An armrest swings on a stud that stands out from an aluminium boss in the backrest. Counted from the boss's face, the boss has a 10 mm bore 20 mm deep with an M8 thread 15 mm deep beyond it; outward come a 2 mm friction washer, the armrest's 56 mm hub with a 10 mm bore, another 2 mm friction washer, 3.8 mm of steel washer and disc springs, and an M8 lock nut 9.2 mm high that keeps 600 N on the stack. A hand may pull the armrest sideways with 100 N, up to 345 mm in front of the stud, and two studs are needed a year.

The sideways pull decides everything. It bends the stud with 100 × 0.345 = 34.5 N m, and a journal of 9.95 mm then sees 34,500 / 96.7 = 357 MPa. Annealed stainless would yield, so I turn it from quenched and tempered 42CrMo4, grind the journal and blacken it.

The journal is 79 mm long. Its first 20 mm sit in the boss's bore and carry the bending, so the inner thread only holds the stud in. The outer shoulder ends 1 mm inside the second friction washer. The nut therefore squeezes the springs and washers and never locks against the shoulder.

The M8 ends are 12 and 16 mm long, each with a 6.2 mm relief where the thread runs out. The outer one ends 2 mm beyond the lock nut.

The model, in CadQuery:

```python
"""Arm stud. z runs outward from the inner shoulder, which lies 20 mm inside the boss's face."""

import cadquery as cq

PLAY = 0.05
HINGE_PIN = 10
RELIEF = (6.2, 2.5)
ARM_WIDTH = 56
FRICTION_WASHER = 2
STUD_PILOT = 20


def step(d, z, chamfer):
    """A shaft's end of diameter d at z with its lead-in, in the order of rising z."""
    return [(d, z - chamfer), (d - 2 * chamfer, z)]


def threaded_end(journal, shoulder, end):
    """An M8 end with its relief, beyond a journal."""
    return [*step(journal, shoulder, 0.3), (RELIEF[0], shoulder), (RELIEF[0], shoulder + RELIEF[1]), (8, shoulder + RELIEF[1]),
            *step(8, end, 0.8), (0, end)]


length, pin = STUD_PILOT + ARM_WIDTH + FRICTION_WASHER + 1, HINGE_PIN - PLAY
first, second = 12, 16
inner = [(d, -z) for d, z in reversed(threaded_end(pin, 0, first))]
section = [*inner, *threaded_end(pin, length, length + second)]  # as (diameter, z)

result = (
    cq.Workplane("XZ")
    .polyline([(d / 2, z) for d, z in section])
    .close()
    .revolve(360, (0, 0, 0), (0, 1, 0))
)
```
